A servo motor hangs from this piece, which also holds its main bearing. z = 0 is the mounting face and z runs into the motor; angles are seen from the rear.

Requirements:
- Machine: recess for an 80 j6 pilot, 3.5 deep; four 7 mm holes on a 100 circle at 45°; at most 100 mm square.
- Bearing 17 x 47 x 14 from z = 8 to 22, fixed both ways without end play. A bevelled 47 x 1.75 circlip (15°) is available. The outer ring must not creep when warm.
- Housing: 89 square, front end at z = 10, bore 77, M4 threads on a 93 circle at 30, 120, 210 and 300°. The joint must be sealed.
- Nothing may stand proud of the mounting face outside the pilot.
- Behind: coil guards from z = 27.8; three posts on a 71 circle end at z = 21.
- Loads: 935 N radial at the bearing, 180 N axial, 7.91 N m; the motor weighs 3.7 kg.
- 8,000 a year.

Flange, pilot, bearing hub and spigot belong in one piece, since the bearing must run true to both pilot and housing. At 8,000 a year A380 die casting pays, with turning left for the fits.

The flange is 89.4 square and 10 thick. Solid, it would be a heavy lump for a casting, so it is cored from both sides: pockets 5.5 deep in front leave a 3.5 web, and the lugs between them are 4 thick. The hub is 54 outside round the 47 seat and ends at z = 25, which is 2.8 short of the coil guards.

The bearing sits between a lip of 41 bore and the circlip. The groove's 15° flank wedges the clip against the ring and takes up the play. A groove in the seat holds an O-ring against creep; another on the spigot seals the housing.

Four edge notches, 6 deep, sink the 4 mm heads of the M4 screws 2 below the mounting face. The pilot is 2.8 high and so clears the recess floor.

The model, in CadQuery:

```python
"""Front shield."""

import math
import cadquery as cq

FRAME, FLANGE_T, FLANGE_R = 89.4, 10, 7
BOLT_CIRCLE, BOLT_HOLE = 100, 7
PILOT_D, PILOT_H = 80, 2.8
SLIP = 0.04
FIXED_RING_FIT = 0.01
LEAD_IN = 0.5
STOCK = 0.6  # left on cast faces that are machined
DRAFT_OUT = 1.5
DRAFT_IN = 3
CLEARANCE_HOLE = {2.5: 2.9, 3: 3.4, 4: 4.5}
FRONT_BEARING, FRONT_BEARING_AT = (17, 47, 14, 26), 8
CLIP_T = 1.75
CLIP_BEVEL, CLIP_GROOVE_D, CLIP_RELIEF = 15, 50.5, 0.2  # the bevel wedges the outer ring against its lip, and takes up 0.13 either way
CREEP_GROOVE_DEPTH = 1.25  # an O-ring round each outer ring stops it creeping when the warm seat opens by 0.03
SPIGOT_L, SPIGOT_WALL = 7, 3.75
SEAL_GROOVE_W = 2
SEAL_GROOVE_DEPTH = 1.15
SEAL_AT = 3.5
RECESS_D, HUB_D = 72.6, 54
LUG_ANGLE, POCKET_DEPTH = 34, 5.5
EJECTOR_D, EJECTOR_DEPTH, EJECTOR_SPREAD = 5.5, 0.3, 9
TIE_CIRCLE = 93
TIE_THREAD = 4
FRONT_TIE_ANGLES = (30, 120, 210, 300)
NOTCH_R, NOTCH_DEPTH, NOTCH_FLARE = 3.9, 6, 48
LUG_T_BACK, FRONT_WEB_BACK, FRONT_HUB_END, FRONT_LIP_D = 4, 9, 25, 41
CORE_PIN_D, SIDE_CORE_AT, SIDE_CORES, CORNER_CORE = 3, 40.9, (10, -10, -15.5), (40.6, 44, 18)  # stout cores in the flange's heavy places, clear of the gate
FRONT_REGISTER_D = 77


def polar(radius, angle):
    return radius * math.cos(math.radians(angle)), radius * math.sin(math.radians(angle))


def lean(height, angle):
    """How far a face with that draft moves over the height."""
    return height * math.tan(math.radians(angle))


FRONT_SPIGOT_BORE = FRONT_REGISTER_D - 2 * SPIGOT_WALL
FRONT_BORE_D = FRONT_BEARING[1] - FIXED_RING_FIT
FRONT_CREEP_AT = FRONT_BEARING_AT + FRONT_BEARING[2] / 2


def turned(*points):
    """A solid turned round the z axis from its half section; points are (radius, z), or (radius, z, corner radius)."""
    section = cq.Sketch().polygon([p[:2] for p in points] + [points[0][:2]])
    for p in points:
        if len(p) > 2:
            corner = cq.selectors.NearestToPointSelector((p[0], p[1], 0))
            section = section.reset().vertices(corner).fillet(p[2])
    return cq.Workplane("XZ").placeSketch(section.reset()).revolve(360, (0, 0, 0), (0, 1, 0))


def cast_boss(radius, root, tip):
    """A round boss that stands on the face at z = root, with its draft and a fillet."""
    foot, under = radius + lean(abs(tip - root), DRAFT_IN), root - math.copysign(1, tip - root)
    return turned((0, under), (foot + 0.65, under), (foot + 0.65, root), (foot, root, 0.6), (radius, tip), (0, tip))


def drafted(z, height, outline, *sizes):
    """A room from z over that height, which widens by the inner draft on its way."""
    near = outline(0, *sizes).translate(cq.Vector(0, 0, z))
    far = outline(lean(abs(height), DRAFT_IN), *sizes).translate(cq.Vector(0, 0, z + height))
    return cq.Workplane(obj=cq.Solid.makeLoft([near, far], True))


def around(tool, start=0):
    """Four copies of a tool, a quarter turn apart."""
    axis = cq.Vector(0, 0, 0), cq.Vector(0, 0, 1)
    return cq.Workplane("XY").newObject([tool.val().rotate(*axis, start + 90 * k) for k in range(4)])


def ring(inner_d, outer_d, z0, z1):
    return turned((inner_d / 2, z0), (outer_d / 2, z0), (outer_d / 2, z1), (inner_d / 2, z1))


def creep_groove(bearing, middle):
    return ring(bearing[1] - 1, bearing[1] + 2 * CREEP_GROOVE_DEPTH, middle - SEAL_GROOVE_W / 2, middle + SEAL_GROOVE_W / 2)


def clip_flank(d):
    """The depth of the circlip's bevel at that diameter."""
    return FRONT_BEARING_AT - CLIP_T + lean((d - FRONT_BORE_D) / 2, CLIP_BEVEL)


def spigot(bore, root, way, play=SLIP):
    """The turned outline of a spigot for that bore, from its root to its tip, with the O-ring's groove."""
    r, floor = (bore - play) / 2, bore / 2 - SEAL_GROOVE_DEPTH
    near, far = SEAL_AT - SEAL_GROOVE_W / 2, SEAL_AT + SEAL_GROOVE_W / 2
    steps = [(r, 0), (r, near), (floor, near), (floor, far), (r, far), (r, SPIGOT_L - LEAD_IN), (r - LEAD_IN, SPIGOT_L)]
    return [(radius, root + way * z) for radius, z in steps]


def front_casting():
    """The front shield as it leaves the die; z = 0 is the mounting face."""
    nose, back, tip, end = -PILOT_H - STOCK, FLANGE_T + STOCK, FLANGE_T + SPIGOT_L + STOCK, FRONT_HUB_END
    seat_end = FRONT_BEARING_AT + FRONT_BEARING[2] - STOCK
    seat, lip, hub = FRONT_BEARING[1] / 2 - STOCK, FRONT_LIP_D / 2 - STOCK, HUB_D / 2

    # flange, pilot, spigot and bearing hub
    frame = cq.Sketch().rect(FRAME, FRAME).vertices().fillet(FLANGE_R).reset()
    casting = (
        cq.Workplane(cq.Plane((0, 0, back), (1, 0, 0), (0, 0, -1)))
        .placeSketch(frame)
        .extrude(back + STOCK, taper=DRAFT_OUT)
        .union(cast_boss(PILOT_D / 2 + STOCK, -STOCK, nose))
        .union(cast_boss(FRONT_REGISTER_D / 2 + STOCK, back, tip))
    )
    core_in = hub + lean(end - FRONT_WEB_BACK, DRAFT_IN)
    core_out = FRONT_SPIGOT_BORE / 2 - lean(tip - FRONT_WEB_BACK, DRAFT_IN)
    casting = (
        casting
        .cut(turned((0, FRONT_WEB_BACK), (core_out, FRONT_WEB_BACK, 1), (FRONT_SPIGOT_BORE / 2, tip), (0, tip)))
        .union(turned((0, FRONT_WEB_BACK - 1), (core_in + 2, FRONT_WEB_BACK - 1), (core_in + 2, FRONT_WEB_BACK),
                      (core_in, FRONT_WEB_BACK, 1), (hub, end, 1.5), (0, end)))
        .cut(turned((0, nose), (seat, nose), (seat - lean(seat_end - nose, 2), seat_end, 0.8),
                    (lip - lean(end - seat_end, DRAFT_IN), seat_end), (lip, end), (0, end)))
    )

    # recess round the hub, four pockets between the lugs, ejector marks on the lugs
    slope = lean(-nose, DRAFT_IN)
    marks = [polar((HUB_D + RECESS_D) / 4, 45 + 90 * k + side * EJECTOR_SPREAD) for k in range(4) for side in (1, -1)]
    casting = (
        casting
        .cut(turned((hub, nose), (hub + slope, 0, 0.8), (RECESS_D / 2 - slope, 0, 0.6), (RECESS_D / 2, nose)))
        .cut(around(front_pocket()))
        .cut(cq.Workplane("XY").pushPoints(marks).circle(EJECTOR_D / 2).extrude(EJECTOR_DEPTH, both=True))
    )
    for cores in flange_cores():
        casting = casting.cut(cores)

    # notches for the screw heads: one flank square to the edge, the other flared
    return casting.cut(around(drafted(NOTCH_DEPTH, -(NOTCH_DEPTH + 1), notch_outline)))


def notch_outline(grow):
    r = NOTCH_R + grow
    x, y = polar(TIE_CIRCLE / 2, FRONT_TIE_ANGLES[0])
    edge_x, edge_y = polar(r, 270 - NOTCH_FLARE)
    run_x, run_y = polar(14, -NOTCH_FLARE)
    far = x + edge_x + run_x
    return (
        cq.Workplane("XY")
        .moveTo(x, y + r)
        .lineTo(far, y + r)
        .lineTo(far, y + edge_y + run_y)
        .lineTo(x + edge_x, y + edge_y)
        .threePointArc((x - r, y), (x, y + r))
        .close()
        .val()
    )


def ring_sector(grow, inner, outer, angle, corner):
    """A piece of a ring with round corners, between two flanks that meet at (1, 0); it can grow all round."""
    aim_x, aim_y = polar(2 * outer, angle / 2)
    tilt = math.atan2(aim_y, aim_x - 1)
    aside = grow - math.sin(tilt)  # from the z axis to the flank
    r_in, r_out = inner - grow, outer + grow
    a_in, a_out = [math.degrees(tilt + math.asin(aside / r)) for r in (r_in, r_out)]
    piece = (
        cq.Workplane("XY")
        .moveTo(*polar(r_in, -a_in))
        .lineTo(*polar(r_out, -a_out))
        .threePointArc((r_out, 0), polar(r_out, a_out))
        .lineTo(*polar(r_in, a_in))
        .threePointArc((r_in, 0), polar(r_in, -a_in))
        .close()
        .val()
    )
    return piece.fillet2D(corner + grow, piece.Vertices())


def front_pocket():
    """The room of one pocket between two lugs, drafted all round."""
    pocket = drafted(POCKET_DEPTH, -(POCKET_DEPTH + 0.1), ring_sector, HUB_D / 2 + 1.3, RECESS_D / 2 - 1.2, 90 - LUG_ANGLE, 1.5)
    return pocket.faces(">Z").edges().fillet(0.9)


def flange_cores():
    """The rooms that core the flange from behind: under the lugs, inside the bolt holes, and under the housing's end."""
    height = FLANGE_T + STOCK - LUG_T_BACK + 0.2

    def sector(*sizes):
        return drafted(LUG_T_BACK, height, ring_sector, *sizes).faces("<Z").edges().fillet(0.6)

    def pin(radius, x, y):
        top = LUG_T_BACK + height
        return turned((0, LUG_T_BACK), (radius, LUG_T_BACK, 0.6), (radius + lean(height, DRAFT_IN), top), (0, top)).translate((x, y, 0))

    return [
        around(sector(HUB_D / 2 + 2.4, FRONT_SPIGOT_BORE / 2 - 1.9, LUG_ANGLE - 8, 1), 45),
        around(sector(*CORNER_CORE, 1.2), 45),
        *[around(pin(CORE_PIN_D / 2, SIDE_CORE_AT, y)) for y in SIDE_CORES],
        around(pin(2, TIE_CIRCLE / 2 - 0.5, 0), 90 - FRONT_TIE_ANGLES[0]),
    ]


def make_front_shield():
    nose, far = -PILOT_H, FRAME
    seat, seat_end, groove = FRONT_BORE_D / 2, FRONT_BEARING_AT + FRONT_BEARING[2], FRONT_BEARING_AT + CLIP_RELIEF
    tip = FLANGE_T + SPIGOT_L
    bolts = [polar(BOLT_CIRCLE / 2, 45 + 90 * k) for k in range(4)]
    ties = [polar(TIE_CIRCLE / 2, angle) for angle in FRONT_TIE_ANGLES]
    return (
        front_casting()
        # mounting face, pilot and bearing seat with the circlip's groove
        .cut(turned((0, nose - 1), (far, nose - 1), (far, 0), (PILOT_D / 2, 0), (PILOT_D / 2, nose + LEAD_IN), (PILOT_D / 2 - LEAD_IN, nose),
                    (seat + LEAD_IN, nose), (seat, nose + LEAD_IN), (seat, clip_flank(FRONT_BORE_D)), (CLIP_GROOVE_D / 2, clip_flank(CLIP_GROOVE_D)), (CLIP_GROOVE_D / 2, groove),
                    (seat, groove), (seat, seat_end), (FRONT_LIP_D / 2, seat_end), (FRONT_LIP_D / 2, FRONT_HUB_END), (0, FRONT_HUB_END)))
        .cut(creep_groove(FRONT_BEARING, FRONT_CREEP_AT))
        # back of the flange and spigot
        .cut(turned((far, FLANGE_T), *spigot(FRONT_REGISTER_D, FLANGE_T, 1), (FRONT_SPIGOT_BORE / 2 - 1, tip), (FRONT_SPIGOT_BORE / 2 - 1, tip + 1), (far, tip + 1)))
        .cut(cq.Workplane("XY").pushPoints(bolts).circle(BOLT_HOLE / 2).extrude(2 * FLANGE_T, both=True))
        .cut(cq.Workplane("XY").pushPoints(ties).circle(CLEARANCE_HOLE[TIE_THREAD] / 2).extrude(2 * FLANGE_T, both=True))
    )


result = make_front_shield()
```
